A 170 g toy quadcopter stands on two of these, one on each side, and should survive a level drop of 0.5 m onto a hard floor. Taking the ground under the craft's centre as datum, with x to the side and z up, each is held under a front and a rear arm on flat pads at z = 82, which offer 1.35 mm pilots for 1.7 mm screws at (37.2, ±43.6) and 2.15 mm locating holes at (28.6, ±38). A camera with a hanging wire needs all the space inside x = 45 up to z = 45, and one design must serve both sides, 200,000 a year.

The drop puts 0.17 x 9.81 x 0.5 = 0.8 J into the legs, so they should flex: PP, injection moulded. Front and rear legs are mirror images, joined by a low bar, so the piece fits the other side when turned round.

The legs splay from the pads to soles at about x = 60 to 63, which gives a wide stance and leaves the camera's space free. Each leg is a channel open toward the middle of the craft, so one core draws it. Its wall grows from 0.8 mm at the foot to 2.1 mm at the root, where the splay makes the bending largest. The bar is an angle section for the same draw.

Each root plate is about 1.4 mm thick with a gusset below. A 1.9 mm peg stops it turning round its screw. The plates need one slide from above.

CAD program (build123d, mm):

```python
"""Skid."""

import functools
import math
from build123d import *

DRAFT = 1.0  # degrees, on root plates, bar and soles; the pegs have 2 and the gussets 0.6
CLEAR = 1.9
LEG_ROWS = [(0, 59.6, 63.4, 50, 56), (2, 59.3, 65.8, 47.5, 58.2), (6, 58.7, 67.4, 44.5, 59.6), (15, 57, 65.6, 42.6, 59.8), (30, 53.6, 61.6, 43.6, 58.4), (45, 49.4, 56.9, 43.8, 55.8),
            (60, 44, 50.8, 42.6, 52), (73, 36.4, 43.7, 39.5, 48), (76, 35.4, 43, 39.4, 47.8), (81.5, 35.2, 43, 39.4, 47.8)]
LEG_WALL, LEG_SKEW, LEG_SKEW_FROM = 0.8, 0.1, 44  # the open side turns inward toward nose and tail
LEG_WALL_ROWS = [(0, LEG_WALL), (25, LEG_WALL), (52, 1.4), (70, 2.1), (85, 2.1)]  # height and wall, which grows with the bending moment
BAR_X, BAR_TOP, BAR_FOOT, BAR_END = 64.6, 10.8, 4.6, 51
ROOT_AT, ROOT_R, ROOT_PEG_AT, ROOT_PEG_R, ROOT_TOP, ROOT_THICK = (38.6, 43.6), 4.8, (28.6, 38), 3, 82, 1.4
ROOT_SCREW, PEG_D, PEG_HIGH = (37.2, 43.6), 2, 1.5
GUSSET_TIP, GUSSET_BACK, GUSSET_FOOT = 26.5, 36.2, 73.6


def tan(degrees):
    return math.tan(math.radians(degrees))


def between(rows, at):
    """The row at that station, on curves that pass through the given rows and never overshoot them."""
    rows = sorted(rows)
    rates = [[(v - u) / (b[0] - a[0]) for u, v in zip(a, b)] for a, b in zip(rows, rows[1:])]
    slopes = [rates[0], *([2 * p * q / (p + q) if p * q > 0 else 0 for p, q in zip(a, b)] for a, b in zip(rates, rates[1:])), rates[-1]]
    k = max([0] + [i for i, row in enumerate(rows[:-1]) if row[0] <= at])
    h = rows[k + 1][0] - rows[k][0]
    t = (at - rows[k][0]) / h
    return [(1 + 2 * t) * (1 - t) ** 2 * a + t * (1 - t) ** 2 * h * p + t * t * (3 - 2 * t) * b + t * t * (t - 1) * h * q
            for a, b, p, q in zip(rows[k], rows[k + 1], slopes[k], slopes[k + 1])]


def stations(start, end, count):
    return [start + (end - start) * k / count for k in range(count + 1)]


def post(x, y, root, tip, d, draft=DRAFT):
    """A round boss or pin along z, d across at its tip and drafted toward its root."""
    wide = d / 2 + abs(tip - root) * tan(draft)
    plane = Plane((x, y, root), z_dir=(0, 0, tip - root))
    return Solid.make_cone(wide, d / 2, abs(tip - root), plane) if draft else Solid.make_cylinder(d / 2, abs(tip - root), plane)


def pear(a, ra, b, rb, root, tip, draft=DRAFT):
    """A drafted pad along z round two circles, of these radii at its tip."""
    way = Vector(*b) - Vector(*a)
    along, across = way.normalized(), Vector(-way.Y, way.X).normalized()
    lean = (ra - rb) / way.length
    left, right = (along * lean + across * side * math.sqrt(1 - lean ** 2) for side in (1, -1))
    wires = []
    for z, grow in ((root, abs(tip - root) * tan(draft)), (tip, 0)):
        p, q, r, s = Vector(*a, z), Vector(*b, z), ra + grow, rb + grow
        wires.append(Wire([Edge.make_three_point_arc(p + left * r, p - along * r, p + right * r), Edge.make_line(p + right * r, q + right * s),
                           Edge.make_three_point_arc(q + right * s, q + along * s, q + left * s), Edge.make_line(q + left * s, p + left * r)]))
    return Solid.make_loft(wires, ruled=True)


def slab(points, plane, half):
    """A profile on that plane, run out to both sides."""
    with BuildPart() as prism:
        with BuildSketch(plane):
            Polygon(*points, align=None)
        extrude(amount=half, both=True)
    return prism.solid()


def make_leg(wall):
    """The front leg as a solid that runs on past its open side; with a wall, its channel."""
    wires = []
    for z in [wall, 1.5 + wall / 2, 3.5, 6, *stations(10, 70, 10), 73, 76, 79, LEG_ROWS[-1][0] + wall]:
        _, rim, out, near, far = between(LEG_ROWS, z)
        ahead = between(LEG_ROWS, z + 0.5)
        thick = between(LEG_WALL_ROWS, z)[1] * bool(wall)
        out, near, far = (v + way * thick * math.hypot(1, min(abs(w - v) * 2, 1)) for v, w, way in zip((out, near, far), ahead[2:], (-1, 1, -1)))
        back = 0.6 + bool(wall)
        a, b = Vector(rim - back, -near, z), Vector(rim - LEG_SKEW * (far - LEG_SKEW_FROM) - back, -far, z)
        reach, lean = (out - (a.X + b.X) / 8) / 0.75, 0.06 * (far - near)
        points = [b, Vector(reach, lean - far, z), Vector(reach, -near - 3 * lean, z), a]
        if not wires:  # the sole is drafted
            points = [p + Vector(0, 0, (p.X - b.X) * tan(DRAFT)) for p in points]
        wires.append(Wire([Edge.make_bezier(*points), Edge.make_line(points[-1], points[0])]))
    return Solid.make_loft(wires)


@functools.cache
def make_skid_inboard():
    """All that lies inboard of the skid's open side."""
    line = [(between(LEG_ROWS, z)[1], z) for z in stations(0, LEG_ROWS[-1][0], 27)]
    with BuildPart() as inboard:
        with BuildSketch(Plane.XZ.offset(LEG_SKEW_FROM), mode=Mode.PRIVATE) as profile:
            with BuildLine():
                Spline(*line)
                Polyline(line[-1], (line[-1][0], 130), (-40, 130), (-40, -40), (line[0][0], -40), line[0])
            make_face()
        extrude(profile.sketch, amount=-LEG_SKEW_FROM)
        extrude(profile.sketch, amount=60, dir=(-LEG_SKEW, -1, 0))
        mirror(about=Plane.XZ)
    return inboard.part


def skid_bar(wall):
    """The bar between the legs; with a wall, what makes an angle section of it."""
    lean = 9 * tan(DRAFT)
    foot = BAR_FOOT - 2 * bool(wall)
    return slab([(BAR_X - 9 - wall, foot - lean), (BAR_X - wall, foot), (BAR_X - wall, BAR_TOP - wall), (BAR_X - 9 - wall, BAR_TOP - wall + lean)], Plane.XZ, BAR_END)


ROOT_UNDERSIDE = Plane((ROOT_SCREW[0], 0, ROOT_TOP - ROOT_THICK), z_dir=(tan(DRAFT), 0, 1))


@functools.cache
def make_skid_body(wall=0):
    """Legs and bar, solid; with a wall, their channels."""
    leg = make_leg(wall)
    with BuildPart() as body:
        add(skid_bar(wall))
        if wall:
            end = LEG_SKEW_FROM - 1.2
            add(slab([(BAR_X - 12, -end - 0.3), (BAR_X + 2, -end), (BAR_X + 2, end), (BAR_X - 12, end + 0.3)], Plane.XY, BAR_TOP + 2), mode=Mode.INTERSECT)
        add([leg, leg.mirror(Plane.XZ)])
        split(bisect_by=ROOT_UNDERSIDE, keep=Keep.BOTTOM)
    return body.part


def skid_gussets():
    near = LEG_ROWS[-1][3]
    with BuildPart() as gusset:
        add(slab([(GUSSET_TIP, ROOT_TOP), (GUSSET_TIP, ROOT_TOP - ROOT_THICK), (GUSSET_BACK, GUSSET_FOOT), (GUSSET_BACK, ROOT_TOP)], Plane.XZ.offset(near + 0.6), 0.6))
        for side in (1, -1):
            split(bisect_by=Plane((GUSSET_TIP, -near - 0.6 + side * 0.38, 0), z_dir=(tan(0.6), -side, 0)))
        split(bisect_by=ROOT_UNDERSIDE, keep=Keep.BOTTOM)
    return [gusset.part, gusset.part.mirror(Plane.XZ)]


def skid_roots():
    """The plates that are screwed under the arms, each with a peg."""
    with BuildPart() as root:
        add(pear(ROOT_AT, ROOT_R, ROOT_PEG_AT, ROOT_PEG_R, ROOT_TOP - 2, ROOT_TOP))
        split(bisect_by=ROOT_UNDERSIDE)
        add(post(*ROOT_PEG_AT, ROOT_TOP, ROOT_TOP + PEG_HIGH, PEG_D - 0.1, 2))
        with Locations((*ROOT_SCREW, ROOT_TOP)):
            Hole(CLEAR / 2)
    return [root.part, root.part.mirror(Plane.XZ)]


with BuildPart() as skid:
    add(make_skid_body())
    add(make_skid_body(LEG_WALL), mode=Mode.SUBTRACT)
    add(make_skid_inboard(), mode=Mode.SUBTRACT)
    add(skid_roots())
    add(skid_gussets())

result = skid.part
```
